- Job: carry the clamping force of a lock nut to the inner rings of a ball screw's thrust bearings, through the bearing cap.
- Datum: the outer face of the last bearing.
- Screw journal: 25 mm; its M25 x 1.5 thread starts 17 mm from the datum.
- Bearing: 25 mm bore with a 1 mm chamfer; the inner ring is 34 mm across, and a seal starts there.
- Cap: stands still, bore 33 mm, ends 18 mm from the datum.
- Lock nut: 38 mm outside, so it can't enter the cap and mustn't rub on it.
- Load: 4 kN feed thrust on top of the nut's preload; up to 2,400 rpm.
- Surroundings: oil mist.
- Number: 600 a year.

The nut is wider than the cap's bore, so something narrower has to reach through. A plain ring does it. It is 19 mm long, which leaves the nut 1 mm clear of the cap. The outside is 32 mm: 0.5 mm clear of the cap all round, and inside the bearing's seal.

The bore is 25.05 mm, so the ring slides over the journal and its thread without shifting the screw. Behind the bearing's chamfer the ring still bears on 232 mm², so 4 kN adds only 17 N/mm². C45 carries that without hardening.

The ring is turned and parted off. Parallel ends matter more than the diameters, because a wedge-shaped spacer would bend the journal when the nut is tightened. Both ends are therefore ground.

CAD program (CadQuery, mm):

```python
"""Screw spacer."""

import cadquery as cq

JOURNAL = 25
SPACER_D = 32
SPACER_LENGTH = 19

inner = JOURNAL + 0.05
outer = SPACER_D
length = SPACER_LENGTH

ring = cq.Workplane("XY").circle(outer / 2).circle(inner / 2).extrude(length)

result = ring
```
